- Sets a hot plastic seam by pressing on the PTFE band that carries it; one block stands on each side.
- Datum: block's middle along the travel, band surface y = 0, seam centre z = 0.
- Band: 15 mm high, 0.2 thick, up to 194 mm/s. Seam to be pressed: 10 mm high.
- Behind: a finned heat sink with its face at y = 28 and 6.2 mm holes at x = -45, 0 and 45. M5 threads reach 7 mm past that face.
- Above: a fan blows straight down.
- At the outgoing end: a wheel of 32.4 mm radius over its band, centred at x = -115, y = 32.7.
- Springs press with 24 N.
- The seam comes from blocks at up to 300 °C.
- 1,200 a year, preferably one part for both sides.

Brass conducts the seam's heat quickly to fins and air, and C360 machines fast. The block is milled from bar, 144 mm long, 28 thick and 22 high. At full speed the seam stays on its flat 134 mm for 0.69 s.

Only a land 10 mm high touches the band, standing 1 mm proud, so the pressure falls on the seam. Its ends slope back over 5 mm, so the band runs on without a step.

Six 13 mm holes run from top to bottom and let the fan's air through the block. Their walls give the air about 5,400 mm² to cool and come within 3.5 mm of the land. The three M5 threads in the back are 8.3 mm deep, since their core holes end just short of the air holes.

The end beside the wheel is bevelled. The section is the same above and below the seam, so the block turned over serves the other side.

The part in build123d (millimetres):

```python
"""Cooling block."""

from build123d import *

PITCH = {2.5: 0.45, 3: 0.5, 4: 0.7, 5: 0.8, 6: 1, 8: 1.25}  # ISO 261 coarse threads
SEAM_W = 10
BLOCK_T = 28
BLOCK_H = 22
BLOCK_BORES = 10
BLOCK_TAPS = 8.3
COOL_L = 144
COOL_STUDS = 90
AIR_HOLES, AIR_HOLE, AIR_PITCH, AIR_OFF = 6, 13, 21, 4  # in the cooling blocks
BLOCK_LAND, LAND_LEAD, BLOCK_NOSE = 1, 5, (10, 5)
BACK = (-90, 0, 0)
HANG = (Align.CENTER, Align.CENTER, Align.MAX)


def outline(points, plane=Plane.XY):
    """A face through corners (u, v) or (u, v, radius)."""
    with BuildSketch(plane) as face:
        Polygon(*[p[:2] for p in points], align=None)
        for p in points:
            if len(p) > 2:
                fillet(face.vertices().sort_by_distance((p[0], p[1], 0))[0], p[2])
    return face.sketch


def drill(way, places, d, depth):
    """Holes into a face that looks that way."""
    with Locations(*[Location(p, way) for p in places]):
        Cylinder(d / 2, depth, align=HANG, mode=Mode.SUBTRACT)


def tap(way, places, m, depth):
    """Blind threads, with the core hole three pitches deeper."""
    drill(way, places, m, depth)
    drill(way, places, round(m - PITCH[m], 1), depth + 3 * PITCH[m])


def sealing_block(length, studs, nose):
    """Its land bears on the band at y = 0; the end toward nose is cut back to clear a wheel."""
    half = length / 2
    plan = [(-half, BLOCK_LAND), (half, BLOCK_LAND), (half, BLOCK_NOSE[1]), (half - BLOCK_NOSE[0], BLOCK_T), (-half, BLOCK_T)]
    with BuildPart() as block:
        extrude(outline([(nose * x, y) for x, y in plan]), BLOCK_H / 2, both=True)
        extrude(outline([(-half, BLOCK_LAND), (LAND_LEAD - half, 0), (half - LAND_LEAD, 0), (half, BLOCK_LAND)]), SEAM_W / 2, both=True)
        tap(BACK, [(k * studs / 2, BLOCK_T, 0) for k in (-1, 0, 1)], 5, BLOCK_TAPS)
    return block.part


with BuildPart() as block:
    add(sealing_block(COOL_L, COOL_STUDS, -1))
    with Locations((AIR_OFF, BLOCK_BORES)):
        with GridLocations(AIR_PITCH, 0, AIR_HOLES, 1):
            Hole(AIR_HOLE / 2)

result = block.part
```
